If a valve's main seal leaks, the liquid gathers in a chamber inside an inner ring. This part leads it out through the housing to where the user sees it drip.

- Measured from the housing's outside, inward: a recess 8 mm across and 4 mm deep, then a 5.2 mm hole, then the ring's outside at 7.5 mm.
- The ring's wall is 3.5 mm thick and has an M4 × 0.5 thread right through. Nothing may stand into the chamber.
- The outer end stays within the housing's outline. It drips, or takes a soft hose inside the recess.
- The part must come out from outside with a hand tool, because the ring slides out forwards for service.
- Leaking water or solvent, without pressure.
- One per valve, 150 a year.

Because it crosses from housing to ring, the tube also locks the ring in place. That is why it is a hollow screw and not a pressed pipe. I turn it from stainless 316, which the solvents leave alone.

The body is 5 mm across and 7.5 mm long, so its nose ends level with the housing's outside. In the recess it has 1.5 mm all round for a hose. Behind a shoulder comes a tip 3.4 mm long, which ends just short of the ring's inner face. A relief 3.3 mm across takes its first 1.3 mm, so the shoulder can seat; the other 2.1 mm carry the M4 × 0.5 thread.

The bore is 1.8 mm, which leaves a 0.75 mm wall at the relief, enough for hand tightening. A 2.5 mm hexagon, 2.5 mm deep, is broached into the nose, and the drain runs through it. PTFE tape seals the thread.

CAD program (FreeCAD, mm):

```python
"""Drain tube. A hollow screw that goes into the spacer ring with PTFE tape; z = 0 is its nose."""

import math

import FreeCAD as App
import Part
from FreeCAD import Vector

VALVE_D = 53
RING_D = 38
DRAIN_D, DRAIN_BORE, DRAIN_KEY, DRAIN_SOCKET_L = 5, 1.8, 2.5, 2.5
DRAIN_THREAD_D = 4
DRAIN_THREAD_L = 3.4
DRAIN_RELIEF_D = 3.3
DRAIN_RELIEF_W = 1.3
PILOT_PLAY = 0.03
EDGE = 0.3
REAM_ROOM = 1
DRILL_POINT = 0.3  # its length, in diameters
DRAIN_L = (VALVE_D - RING_D + PILOT_PLAY) / 2  # from the housing's outside to the ring's


def flat_hole(d, depth):
    return Part.makeCylinder(d / 2, depth, Vector(0, 0, -depth))


def drilled_hole(d, depth):
    """A blind hole that ends in the drill's point."""
    point_l = DRILL_POINT * d
    point = Part.makeCone(0, d / 2, point_l, Vector(0, 0, -depth - point_l))
    return flat_hole(d, depth).fuse(point)


def half_section(points):
    """The section of a turned piece, from (radius, z) points."""
    corners = [Vector(r, 0, z) for r, z in points]
    return Part.Face(Part.makePolygon(corners + corners[:1]))


def hexagon(flats):
    r = flats / 2 / math.cos(math.pi / 6)
    corners = [Vector(r * math.cos(i * math.pi / 3), r * math.sin(i * math.pi / 3), 0) for i in range(6)]
    return Part.Face(Part.makePolygon(corners + corners[:1]))


DRAIN_TIP = [(DRAIN_THREAD_D / 2 - EDGE, -DRAIN_L - DRAIN_THREAD_L), (DRAIN_THREAD_D / 2, EDGE - DRAIN_L - DRAIN_THREAD_L)]
# thread relief
DRAIN_RELIEF = [(DRAIN_THREAD_D / 2, -DRAIN_L - DRAIN_RELIEF_W), (DRAIN_RELIEF_D / 2, -DRAIN_L - DRAIN_RELIEF_W),
                (DRAIN_RELIEF_D / 2, -DRAIN_L), (DRAIN_D / 2, -DRAIN_L)]
DRAIN_NOSE = [(DRAIN_D / 2 - EDGE, 0), (DRAIN_D / 2, -EDGE)]

section = half_section([(0, DRAIN_TIP[0][1]), *DRAIN_TIP, *DRAIN_RELIEF, *DRAIN_NOSE[::-1], (0, 0)])
tube = section.revolve(Vector(0, 0, 0), Vector(0, 0, 1), 360)
tube = tube.cut(flat_hole(DRAIN_BORE, DRAIN_L + DRAIN_THREAD_L))
tube = tube.cut(drilled_hole(DRAIN_KEY, DRAIN_SOCKET_L + REAM_ROOM)).removeSplitter()
tube = tube.cut(hexagon(DRAIN_KEY).extrude(Vector(0, 0, -DRAIN_SOCKET_L))).removeSplitter()

result = tube
Part.show(result)
```
